On the left side of a robot chassis the battery sticks out of its compartment, and this end has to be closed against rain and carry the pack's overhang. The compartment's steel wall has its outer face at y = -160 mm, with an opening from x = -85 to 147 and z = 141 to 289. The 15 kg pack, x = -84 to 146 and 146 mm high, rests at z = 141 and ends at y = -204, where a foam pad, squeezed to 4 mm, holds it. The compartment's floor is 2 mm sheet and ends flush with the wall's outer face. Nothing may hang below z = 139, the compartment's underside. We build 150 a year.

A pan with four walls closes the opening in one piece, and its rim gives a plain line to weld to the compartment's wall and floor. At this volume it is laser-cut from 2 mm DC01 and folded; a drawn pan would need a die.

The end face lies at y = -208 inside, which leaves the 4 mm for the pad. The walls are 48 mm deep, back to y = -160. The lower wall's inner face is at z = 141, level with the compartment's floor, so the pack slides on without a step, and its underside at 139 keeps to the limit. Its rim butts against the floor's edge; a bead there would hang below 139, so this joint is welded from below and ground flush. The upper wall is at z = 292 inside, 5 mm above the pack. Lengthwise the pan runs from x = -88 to 168 inside, so its rim surrounds the opening on all sides but the floor. The corners are left as seams, 0.35 mm wide between the walls' inner edges, with a hole about 3 mm across where each meets the end face. Seams and holes are to be welded shut against the rain.

CAD program (CadQuery, mm):

```python
"""Bay end."""

import cadquery as cq

TUBE = 25
LOW_Z = 126.5
FLOOR_Z = LOW_Z + TUBE / 2
PLATE = 2
TUB_Y = 160
TUB_FLOOR = FLOOR_Z + PLATE
BAY_X = (-90, 170)
BAY_Y = 208
BAY_TOP = 294
SEAM = 0.25
BEND = 2 * PLATE  # outside radius; the inside radius is one thickness


def block(x, y, z):
    """A box from its (low, high) limits."""
    return cq.Workplane("XY", origin=(x[0], y[0], z[0])).box(
        x[1] - x[0], y[1] - y[0], z[1] - z[0], centered=False
    )


def inset(limits, by):
    return (limits[0] + by, limits[1] - by)


outer_x = BAY_X
outer_z = (TUB_FLOOR - PLATE, BAY_TOP)
inner_x = inset(outer_x, PLATE)
inner_z = inset(outer_z, PLATE)
flat_x = inset(outer_x, BEND)
flat_z = inset(outer_z, BEND)
outer_y = (-BAY_Y - PLATE, -TUB_Y)
inner_y = (-BAY_Y, -TUB_Y)
wall_y = (-BAY_Y + PLATE, -TUB_Y)

# The face with its side walls, bent along Z
sides = (
    block(outer_x, outer_y, flat_z)
    .edges("|Z and <Y")
    .fillet(BEND)
    .cut(block(inner_x, inner_y, flat_z).edges("|Z and <Y").fillet(PLATE))
)

# The face with its floor and top walls, bent along X
floor_and_top = (
    block(flat_x, outer_y, outer_z)
    .edges("|X and <Y")
    .fillet(BEND)
    .cut(block(flat_x, inner_y, inner_z).edges("|X and <Y").fillet(PLATE))
)

# Past the bends the walls run on to the open corner seams
seam_x = inset(inner_x, SEAM)
seam_z = inset(inner_z, SEAM)
side_walls = block(outer_x, wall_y, seam_z).cut(block(inner_x, wall_y, seam_z))
floor_and_top_walls = block(seam_x, wall_y, outer_z).cut(block(seam_x, wall_y, inner_z))

# The pan that covers one end of the battery.
pan = (
    sides.union(floor_and_top)
    .union(side_walls)
    .union(floor_and_top_walls)
)

result = pan
```
